It carries the far end of a ball screw and stops the slide. Datum: x from its slide-side face, y from the middle, z from the base's underside; mm.

- Base: seat z 4.5 between ribs 40.8 apart; M4 at (4.5, ±8), (15.5, ±8); 3 mm dowels at (4.5, 0), (15.5, 0).
- Side guards: 41.6 apart at their closest; they close over the block at z 38, but for the strip's slot.
- Screw axis: z 25.5. Bearing 15 × 5 at x 20 to 25, free to slide. Its seat lies within 0.02 of its place to foot and dowel holes, which keeps the screw parallel to the slide's rail.
- Nut: 24 diameter, enters to x 19.5. Its screws, y ±16, z 25.5, take a 3 mm key through this part.
- Grease needle: along x at (y ±13.5, z 10.5) and (0, 35.5).
- Four 6 mm bumpers, y ±15, z 18 and 33, 8.5 free; about 1 kN together.
- End plate: at x 21, with a 27.2 recess 4.5 deep on the axis; M2.5 at y ±17, z 12.5.
- Dust strip: underside z 40.4, through a 25 wide slot above z 38; clamp M3 at x 16.5, y ±9.5.
- 1,500 a year.

Everything depends on the bearing seat's place over the dowels, so the block is milled from 6061-T6 with outline, foot, dowel holes and seat cut in one clamping, on a four-axis machine that turns the foot to the drill.

A 25 mm bore, 19.5 mm deep, swallows the nut. Only then comes the 15 mm seat. It would run out of the 21 mm body, so a 27 mm boss carries it on by 4 mm. The same boss locates the end plate. The seat has no outer shoulder, which lets the bearing slide as the screw warms.

The bumpers press into 5.6 mm pockets, 3.5 mm deep. Their 1 kN acts 21 mm above the foot, so the M4 screws stand in two rows, 11 mm apart. The front pair takes about 590 N each.

Two 4 mm holes pass the key and three of 2.5 mm pass the needle. On top, a 24 mm nib rises through the slot to carry the strip.

CAD program (FreeCAD, mm):

```python
"""Bearing block."""

import FreeCAD as App
import Part
from FreeCAD import Vector

STROKE = 300
OVERTRAVEL = 6.5  # from each end of the stroke to its bumpers
SQUEEZE = 2.5  # of the bumpers, before metal meets metal
AXIS_Z = 25.5
NEAR_STOP_X = 41  # the slider on the near bumpers
FAR_STOP_X = NEAR_STOP_X + STROKE + 2 * OVERTRAVEL
PITCH = {2.5: 0.45, 3: 0.5, 4: 0.7}
TAP_DRILL = {2.5: 2.05, 3: 2.5, 4: 3.3}
RUN_OUT = 2  # pitches of drilled hole under a blind thread
LEAD_IN = 0.4  # chamfer at the mouth of a seat
BASE_L = STROKE + 120
SEAT_Z = 4.5
TAIL_DOWELS = [(BASE_L - x, 0) for x in (16.5, 5.5)]
TAIL_SCREWS = [(x, y) for x, _ in TAIL_DOWELS for y in (-8, 8)]
DOWEL_DEPTH = 5.5
DOWEL_PRESS_D = 2.98  # the m6 pins are pressed into the supports and locate in the base's H7 holes
RACE_Z = 6
BLOCK_PORT_Y = 13.5
NUT_PORT_Z = 10
BODY_H = 40.5
STRIP_T = 0.1
STRIP_Z = BODY_H - STRIP_T
STRIP_SCREW_Y = 9.5
LID_THREAD = 5
TONGUE_L, TONGUE_W, TONGUE_Z, NIB_W, NIB_R = 8.5, 40.4, 36.8, 24, 2.1  # TONGUE_L is the reach of the screw's motor-end support into the guards; the rest is this block's outline
SUPPORT_THREAD = 7
NUT_D = 24
NUT_L = 32
NUT_FLANGE_T = 6.5
NUT_PCD = 32
NUT_HOLES = [(-NUT_PCD / 2, 0), (NUT_PCD / 2, 0)]  # the nut has no pilot: it centres itself on the screw, within the play of these two M4 holes
BUMPER_L, BUMPER_FREE, BUMPER_GRIP = 12, 8.5, 0.4
TAIL_BUMPER_D, TAIL_BUMPER_Y, TAIL_BUMPER_Z = 6, 15, 7.5  # four on the bearing block, round the nut's body
SLIDER_L = 2 * (NEAR_STOP_X - SQUEEZE - TONGUE_L)
SLIDER_X1 = SLIDER_L / 2
TAIL_X = FAR_STOP_X + SLIDER_X1 + NUT_FLANGE_T + BUMPER_FREE  # inner face of the bearing block
TAIL_T = BASE_L - TAIL_X
NUT_ROOM_D, NUT_ROOM_L = NUT_D + 1, NUT_L - NUT_FLANGE_T - BUMPER_FREE + SQUEEZE  # the nut's body runs into the block
FLOAT_D = 15
FLOAT_W = 5
FLOAT_X = TAIL_X + NUT_ROOM_L + 0.5
BOSS_D, BOSS_L = 27, FLOAT_X + FLOAT_W - BASE_L  # holds the bearing and pilots the end plate
KEY_HOLE_D, NEEDLE_D = 4, 2.5  # ways through the block: for the flange screws' key, and for a grease needle
END_HOLES = [(-17, 12.5), (17, 12.5)]
END_THREAD = 8
CLAMP_SCREW_X = BASE_L - 4.5
CLAMP_DRILL = 10  # through into the nut's room
X = Vector(1, 0, 0)
Z = Vector(0, 0, 1)


def hole(d, depth, mouth, direction):
    return [Part.makeCylinder(d / 2, depth, mouth, direction)]


def tapped(d, depth, mouth, direction):
    return hole(d, depth, mouth, direction) + hole(TAP_DRILL[d], depth + RUN_OUT * PITCH[d], mouth, direction)


def seat(d, depth, mouth, direction):
    return hole(d, depth, mouth, direction) + [Part.makeCone(d / 2 + LEAD_IN, d / 2, LEAD_IN, mouth, direction)]


def mirrored(half):
    """A symmetric outline from the points of one side."""
    return half + [(-u, v) for u, v in reversed(half)]


def support_body(length):
    """The block's outline inside the guards, with the nib that carries the strip."""
    c = 2 * LEAD_IN
    outline = mirrored([
        (TONGUE_W / 2 - c, SEAT_Z),
        (TONGUE_W / 2, SEAT_Z + c),
        (TONGUE_W / 2, TONGUE_Z - c),
        (TONGUE_W / 2 - c, TONGUE_Z),
        (NIB_W / 2, TONGUE_Z),
        (NIB_W / 2, STRIP_Z),
    ])
    points = [Vector(0, y, z) for y, z in outline]
    body = Part.Face(Part.makePolygon(points + points[:1])).extrude(X * length)
    nib_corners = [
        e for e in body.Edges
        if abs(abs(e.CenterOfMass.y) - NIB_W / 2) < 1e-4 and abs(e.CenterOfMass.z - TONGUE_Z) < 1e-4
    ]
    return body.makeFillet(NIB_R, nib_corners)


TAIL_CLAMP_HOLES = [(CLAMP_SCREW_X - TAIL_X, y) for y in (-STRIP_SCREW_Y, STRIP_SCREW_Y)]
TAIL_BASE_HOLES = [(x - TAIL_X, y) for x, y in TAIL_SCREWS]
TAIL_DOWEL_HOLES = [(x - TAIL_X, y) for x, y in TAIL_DOWELS]
TAIL_BUMPER_HOLES = [(i * TAIL_BUMPER_Y, j * TAIL_BUMPER_Z) for i in (-1, 1) for j in (-1, 1)]
NEEDLE_HOLES = [(-BLOCK_PORT_Y, SEAT_Z + RACE_Z), (BLOCK_PORT_Y, SEAT_Z + RACE_Z), (0, AXIS_Z + NUT_PORT_Z)]

boss = Part.makeCylinder(BOSS_D / 2, BOSS_L, Vector(TAIL_T, 0, AXIS_Z), X)
boss = boss.makeChamfer(LEAD_IN, [e for e in boss.Edges if abs(e.CenterOfMass.x - TAIL_T - BOSS_L) < 1e-4])
block = support_body(TAIL_T).fuse(boss).removeSplitter()

cuts = seat(NUT_ROOM_D, NUT_ROOM_L, Vector(0, 0, AXIS_Z), X)
for y, z in TAIL_BUMPER_HOLES:
    cuts += seat(TAIL_BUMPER_D - BUMPER_GRIP, BUMPER_L - BUMPER_FREE, Vector(0, y, AXIS_Z + z), X)
for y, z in NUT_HOLES:
    cuts += hole(KEY_HOLE_D, TAIL_T, Vector(0, y, AXIS_Z + z), X)
cuts += seat(FLOAT_D, TAIL_T, Vector(NUT_ROOM_L, 0, AXIS_Z), X)
for y, z in NEEDLE_HOLES:
    cuts += hole(NEEDLE_D, TAIL_T + BOSS_L, Vector(0, y, z), X)
for y, z in END_HOLES:
    cuts += tapped(2.5, END_THREAD, Vector(TAIL_T, y, z), -X)
for x, y in TAIL_CLAMP_HOLES:
    cuts += hole(3, LID_THREAD, Vector(x, y, STRIP_Z), -Z)
    cuts += hole(TAP_DRILL[3], CLAMP_DRILL, Vector(x, y, STRIP_Z), -Z)
for x, y in TAIL_BASE_HOLES:
    cuts += tapped(4, SUPPORT_THREAD, Vector(x, y, SEAT_Z), Z)
for x, y in TAIL_DOWEL_HOLES:
    cuts += hole(DOWEL_PRESS_D, DOWEL_DEPTH, Vector(x, y, SEAT_Z), Z)

for tool in cuts:
    block = block.cut(tool)

result = block.removeSplitter()
Part.show(result)
```
